In the shins and upper arms of a small humanoid, a servo case forms half of the limb. This part grips the case and joins it to the bracket of the next joint.

Sizes in mm from the servo's shaft, along the case:
- Case: 40.5 between its two faces, 20 wide, ending at 30.
- Output face: pilot holes at 20, 7 to each side, and at 27 on the centre line.
- Opposite face: pilot holes at 12.5 and 27.5, 7.5 to each side.
- Discs 19.5 across turn on the shaft, 2.5 off the output face and 1.5 off the other.
- Next bracket: 1 mm sheet, flat face at 37.5, square to the case, with four 2.3 holes at ±4.95 by ±4.95 about the case's centre line. M2 by 6 screws come from its side.
- Moments up to 1.7 N m, about the shaft or across it.
- The case must slide in without force.
- 6,000 a year.

The case is stiff, so the part only has to hold its two faces and offer a flat end. That is a U in 1 mm 5052-H32. Its 6,000 a year justify a blanking tool; the bends follow.

The arms stand 40.7 apart inside, 0.1 of play on each side, and seven tapping screws draw them onto the case. The output-side arm ends round, with four holes on a 14 circle centred 20 from the shaft. Three of them meet the case's holes. The other arm runs on to 9.7 from the shaft, to take both pairs of screws. With play and sheet it stands 1.1 off the face, so it passes under the disc at 1.5.

The web's inside is 6.5 from the case's end. The M2 screws stand 4 into that space, which leaves 2.5. Lips 5 high stiffen the web: 1.7 N m across arms 41.7 apart gives about 50 MPa at the bolts, where a flat web would pass its 193 yield.

CAD program (CadQuery, mm):

```python
"""Cradle. Origin in the middle of the web's outer face, 37.5 from the servo's shaft; x toward the output face, z toward the shaft."""

import math
import cadquery as cq

SHEET = 1
BEND_R = 1
BEND = SHEET + BEND_R  # from the start of a square bend to the outer face beyond it
RELIEF_W = 1.2
RELIEF_DEEP = RELIEF_W / 2
CORNER_R = 1
M2_HOLE = 2.3
ACCESS_HOLE = 8
CASE_H = 40.5
PCD = 14
HORN_HOLES_AT = 20
NEAR_PAIR = [(12.5, 7.5), (12.5, -7.5)]
FAR_PAIR = [(27.5, 7.5), (27.5, -7.5)]
IDLER_SIDE = NEAR_PAIR + FAR_PAIR
DISC_HOLES = [(PCD / 2, 0), (0, PCD / 2), (-PCD / 2, 0), (0, -PCD / 2)]
ARM_W = 23
LIP_H = 5
LIP_LAND = 0.3
SEAT_PLAY = 0.1  # a side, where a case goes between two bent arms; its screws draw them in
CRADLE_W, CRADLE_ARM, CRADLE_EDGE = CASE_H + 2 * (SHEET + SEAT_PLAY), 37.5, 9.7
BOLT = PCD / 2 * math.sqrt(0.5)
WEB_BOLTS = [(BOLT, BOLT), (-BOLT, BOLT), (-BOLT, -BOLT), (BOLT, -BOLT)]
WEB_SPARE = 14

LIP_W = CRADLE_W - 2 * (BEND + LIP_LAND + RELIEF_W)
HORN_Z = CRADLE_ARM - HORN_HOLES_AT
ARM_TOP = CRADLE_ARM - CRADLE_EDGE


def bend(plane, width, outer):
    """A square bend up from the web, drawn in section; outer: from the origin to the outer face beyond it."""
    start = outer - BEND
    diagonal = math.sqrt(0.5)
    return (
        cq.Workplane(plane)
        .moveTo(start, 0)
        .threePointArc((start + BEND * diagonal, BEND - BEND * diagonal), (outer, BEND))
        .lineTo(outer - SHEET, BEND)
        .threePointArc((start + BEND_R * diagonal, BEND - BEND_R * diagonal), (start, SHEET))
        .close()
        .extrude(width / 2, both=True)
    )


# The web, with its bolt holes and the reliefs at the ends of the lips
web = (
    cq.Workplane("XY")
    .rect(CRADLE_W - 2 * BEND, ARM_W)
    .extrude(SHEET)
    .rarray(1, ARM_W, 1, 2)
    .rect(LIP_W + 2 * RELIEF_W, 2 * BEND)
    .cutThruAll()
    .rarray(LIP_W + RELIEF_W, ARM_W - 2 * BEND, 2, 2)
    .circle(RELIEF_DEEP)
    .cutThruAll()
    .pushPoints([(0, 0)])
    .circle(ACCESS_HOLE / 2)
    .cutThruAll()
    .pushPoints([*WEB_BOLTS, (-WEB_SPARE, 0), (WEB_SPARE, 0)])
    .circle(M2_HOLE / 2)
    .cutThruAll()
)

# A stiffening lip along each edge
lips = (
    cq.Workplane("XY", origin=(0, 0, BEND))
    .rarray(1, ARM_W - SHEET, 1, 2)
    .rect(LIP_W, SHEET)
    .extrude(LIP_H - BEND)
)

# An arm that ends round, with the four holes of a horn
round_arm = (
    cq.Workplane("YZ", origin=(CRADLE_W / 2 - SHEET, 0, 0))
    .moveTo(-ARM_W / 2, BEND)
    .lineTo(-ARM_W / 2, HORN_Z)
    .threePointArc((0, HORN_Z + ARM_W / 2), (ARM_W / 2, HORN_Z))
    .lineTo(ARM_W / 2, BEND)
    .close()
    .extrude(SHEET)
    .pushPoints([(0, HORN_Z)])
    .circle(ACCESS_HOLE / 2)
    .cutThruAll()
    .pushPoints([(y, HORN_Z + z) for y, z in DISC_HOLES])
    .circle(M2_HOLE / 2)
    .cutThruAll()
)

# The arm on the idler side
idler_arm = (
    cq.Workplane("YZ", origin=(-CRADLE_W / 2, 0, 0))
    .center(0, (BEND + ARM_TOP) / 2)
    .rect(ARM_W, ARM_TOP - BEND)
    .extrude(SHEET)
    .edges("|X and >Z")
    .fillet(CORNER_R)
)
idler_holes = (
    cq.Workplane("YZ", origin=(-CRADLE_W / 2, 0, 0))
    .pushPoints([(0, HORN_Z)])
    .circle(ACCESS_HOLE / 2)
    .pushPoints([(y, CRADLE_ARM - x) for x, y in IDLER_SIDE])
    .circle(M2_HOLE / 2)
    .extrude(SHEET)
)
idler_arm = idler_arm.cut(idler_holes)

cradle = web
for fold in (bend("XZ", ARM_W, CRADLE_W / 2), bend("YZ", LIP_W, ARM_W / 2)):
    cradle = cradle.union(fold).union(fold.rotate((0, 0, 0), (0, 0, 1), 180))

result = cradle.union(lips).union(round_arm).union(idler_arm)
```
